Three carriages on a spray machine run at up to 2 m/s. Their ends are black anodised aluminium, and fitters work beside them when they set up the guns. Design an end cover that is softer than the metal, easy to see and cheap to replace.

The end face is 64 mm wide and 30 mm high. It has four M3 threads, 8 mm deep, in a centred pattern 48 mm wide and 17 mm high. The rail housing passes 2 mm below the face's lower edge. Ahead of the face, 30 mm is free at the end of travel. Hoses hang nearby and must not catch on anything.

Paint mist settles on it, and it is wiped with thinner. It carries no load but the odd knock. Quantity: 360 a year.

Acetal suits this: it is softer than aluminium, stands up to thinner and comes in a beige that shows against dark metal. At 360 a year a mould would not pay for so plain a plate, so it is milled from a sawn block in two set-ups.

The cap is 62 x 28 mm, 1 mm smaller than the face all round. It can then never stand proud of the carriage or touch the rail housing, even when it is screwed on slightly askew. Its corners are rounded to 2 mm.

It is 6 mm thick, so that M3 cap heads sink fully into counterbores 3 mm deep and leave nothing for a hose to catch. Another 3 mm of acetal remains under each head. The four 3.4 mm holes follow the carriage's 48 x 17 mm pattern.

CAD program (CadQuery, mm):

```python
"""Carriage cap."""

import cadquery as cq

CARRIAGE_W = 64
CARRIAGE_Z = 66
CARRIAGE_TOP = 96
WIPER_T = 6
WIPER_HOLES = (48, 17)
METRIC = {3: (0.5, 3.4, 6.5, 5.5, 5.7, 2.5, 5.5, 2.4), 4: (0.7, 4.5, 7.5, 7, 7.6, 3, 7, 3.2), 5: (0.8, 5.5, 9.5, 8.5, 9.5, 4, 8, 4.7),
          6: (1, 6.6, 10.5, 10, 10.5, 5, 10, 5.2), 8: (1.25, 9, 14, 13, 14, 6, 13, 6.8), 10: (1.5, 11, 17, 16, 17.5, 8, 16, 8.4), 16: (2, 17.5)}

result = (
    cq.Workplane("XY")
    .box(CARRIAGE_W - 2, CARRIAGE_TOP - CARRIAGE_Z - 2, WIPER_T, centered=(True, True, False))
    .edges("|Z")
    .fillet(2)
    .faces(">Z")
    .workplane(origin=(0, 0, WIPER_T))
    .rarray(*WIPER_HOLES, 2, 2)
    .cboreHole(METRIC[3][1], METRIC[3][2], 3)
)
```
